A see-through blue rabbit ear has to tilt on a toy's head, 29° back and 34° forward, and stay where it is put. The datum is the hinge axis in the middle of a notch in the crown. The notch is 7.4 mm wide along the axis, reaches 4 mm forward and 5.4 mm back, and its floor lies 2.7 mm below; the crown is 3.8 mm above. Under the crown the notch's front wall is hollowed to a radius of 3.8 mm, about a line 0.7 mm forward of the datum and 1.1 mm above it, and so reaches 4.5 mm forward there. The outer side has a blind bearing of 4.2 mm bore, 1.8 mm deep. The inner side has a 4.6 mm bore, 3.1 mm long, and nothing may reach more than 7.5 mm inward from the datum. Both bearings split open toward the face for assembly. A 3 × 1 mm silicone O-ring in the inner bore gives the friction. Children may pull the ear with 90 N and twist it with 0.34 N m indoors. The yearly need is 1,000,000.

Clear colour and a 90 N pull together point to polycarbonate, injection moulded in a polished two-plate tool. A barrel 7.2 mm in diameter and length fills the notch with 0.1 mm of play at each end. The barrel's middle lies 1.3 mm above the hinge axis, so the trunnions stay low and the head keeps material over them. Tilted right forward, the barrel reaches 4.3 mm from the axis and clears the hollow in the notch's front wall by 0.2 mm.

The outer trunnion is 4 mm across and the inner one 4.4 mm, both 1.8 mm long. Beyond the inner one, a 3 mm groove takes the O-ring. In the 4.6 mm bore this leaves a 0.8 mm gap, which squeezes the ring by a fifth. A 3.8 mm collar keeps it there, and the whole shaft ends 7.3 mm from the datum.

The blade leans outward and is dished at the front, leaving about 1.7 mm of skin behind most of the dish, with a raised crescent on the floor. A pocket from behind thins the barrel against sinking. The ear's root above the pocket is still solid and 4.3 mm thick, so it can sink or hold a void; the gate belongs on an end of the barrel, above the trunnion and out of sight in the notch, to keep the root packed as it cools. Lower down it would feed the root through the walls round the pocket, which are 1.8 mm at most and freeze first. It must be cut flush, as the barrel has only 0.1 mm of play there.

The part in CadQuery (millimetres):

```python
"""Left ear. The origin is the middle of its barrel, 1.3 mm above the hinge axis; x points outward, -y to the face and z up."""

import math
import cadquery as cq

CAP_WALL = 1.2
RIB_DRAFT = 0.6
LEAD_IN = 0.3
PLAY = 0.2
RING_GAP = 0.8
RING_ROOM = 1.3
BARREL_D, BARREL_L, BARREL_EDGE, BARREL_POCKET = 7.2, 7.2, 1.1, (3.6, 3)
EAR_DROP = 1.3  # the trunnions lie this far under the barrel's middle, which leaves a thick roof over them
OUTER_D = 4
OUTER_L = 1.8
OUTER_EDGE = 0.2
INNER_D = 4.4
INNER_L = 1.8
GROOVE_D, KEEPER_D, KEEPER_L = INNER_D + PLAY - 2 * RING_GAP, 3.8, 0.6  # the inner one ends in a groove for its ring
EAR_STATIONS = [
    (-3.3, 1.2, 3.3, 1.2, 3),
    (-3.45, 5.8, 3.45, 5.6, 3),
    (-3.45, 10.8, 4.4, 9.1, 3.1),
    (-3, 15.8, 5.8, 11.9, 3.2),
    (-1.6, 20.7, 7.8, 14.5, 3.3),
    (1.3, 25.1, 10, 16.2, 3.4),
    (5.6, 28.6, 12.5, 17.5, 3.4),
    (10.8, 30.3, 15.2, 18.3, 3.4),
    (15.5, 29.8, 17.7, 18.9, 3.2),
    (19.1, 27.9, 19.8, 19.6, 2.8),
    (21.2, 25.6, 21.3, 20.7, 2),
    (22.1, 23.3, 22.1, 22.4, 0.4),
]
EAR_FRONT, EAR_SKIN = 1.3, 1.7
EAR_DISH = [(1, 0.15), (2, 0.62), (3, 0.76), (4, 0.82), (5, 0.84), (6, 0.85), (7, 0.85), (8, 0.83), (9, 0.72), (10, 0.15)]  # station, share of its width
EAR_VEIN = [(2, 0.05), (3, 0.3), (4, 0.35), (5, 0.35), (6, 0.35), (7, 0.35), (8, 0.3), (9, 0.05)]  # the raised crescent on the dish's floor
VEIN_SUNK, VEIN_RISE = 0.2, 2.4  # it starts under the floor, and rises by this much for each share of width


def slope(degrees):
    return math.tan(math.radians(degrees))


def standing(width, height, radius, z, y, reach):
    """A block whose tip, a rounded rectangle in x and z, lies at y, and which thickens over its reach toward the rear. It cuts the barrel's pocket."""
    grow = reach * slope(RIB_DRAFT)
    roots = cq.Sketch().rect(width + 2 * grow, height + 2 * grow).vertices().fillet(radius + grow).reset()
    return cq.Workplane("XZ", origin=(0, y + reach, z)).placeSketch(roots).extrude(reach, taper=RIB_DRAFT)


def ear_section(station, share, y, front, back):
    """The outline across the ear at a station: share of its width, widest at y, with a flat, full front and an oval back of these heights."""
    upper, lower = cq.Vector(station[0], y, station[1]), cq.Vector(station[2], y, station[3])
    middle, half = (upper + lower) * 0.5, (upper - lower) * (0.5 * share)
    full = [(1, 0), (0.99, -1.07), (0.7, -1.07), (-0.7, -1.07), (-0.99, -1.07), (-1, 0)]
    oval = [(-1, 0), (-0.97, 4 / 3), (0.97, 4 / 3), (1, 0)]
    return cq.Wire.assembleEdges(
        [
            cq.Edge.makeBezier([middle + half * u + cq.Vector(0, v * height, 0) for u, v in poles])
            for poles, height in ((full, front), (oval, back))
        ]
    )


def ear_blade():
    return cq.Solid.makeLoft([ear_section(station, 1, 0, min(EAR_FRONT, 0.7 * station[4]), station[4]) for station in EAR_STATIONS])


DISH_Y = -EAR_FRONT - 1
DISH_DEPTH = {k: (EAR_STATIONS[k][4] - EAR_SKIN - DISH_Y) * min(1, 0.1 + share * 1.2) for k, share in EAR_DISH}


def ear_dish():
    return cq.Solid.makeLoft([ear_section(EAR_STATIONS[k], share, DISH_Y, 1, DISH_DEPTH[k]) for k, share in EAR_DISH])


def ear_vein():
    return cq.Solid.makeLoft([ear_section(EAR_STATIONS[k], share, DISH_Y + DISH_DEPTH[k] + VEIN_SUNK, VEIN_RISE * share, VEIN_SUNK) for k, share in EAR_VEIN])


# the trunnions
end, step, outer, inner = BARREL_L / 2 + OUTER_L, -BARREL_L / 2 - INNER_L, OUTER_D / 2, INNER_D / 2
neck, tip = step - RING_ROOM, step - RING_ROOM - KEEPER_L
trunnions = (
    cq.Workplane("XY", origin=(0, 0, -EAR_DROP))
    .polyline([
        (end, 0), (end, outer - OUTER_EDGE), (end - OUTER_EDGE, outer), (0, outer), (0, inner), (step, inner), (step, GROOVE_D / 2), (neck, GROOVE_D / 2),
        (neck, KEEPER_D / 2), (tip + LEAD_IN, KEEPER_D / 2), (tip, KEEPER_D / 2 - LEAD_IN), (tip, 0),
    ])
    .close()
    .revolve(360, (0, 0, 0), (1, 0, 0))
)
barrel = (
    cq.Workplane("YZ", origin=(-BARREL_L / 2, 0, 0))
    .circle(BARREL_D / 2)
    .extrude(BARREL_L)
    .edges("%CIRCLE")
    .fillet(BARREL_EDGE)
    .union(trunnions)
)

# cores the barrel from behind
pocket = standing(*BARREL_POCKET, 0.8, -EAR_DROP / 2, CAP_WALL * 1.5 - BARREL_D / 2, BARREL_D)

result = (
    cq.Workplane(obj=ear_blade())
    .cut(cq.Workplane(obj=ear_dish()))
    .union(cq.Workplane(obj=ear_vein()))
    .union(barrel)
    .cut(pocket)
)
```
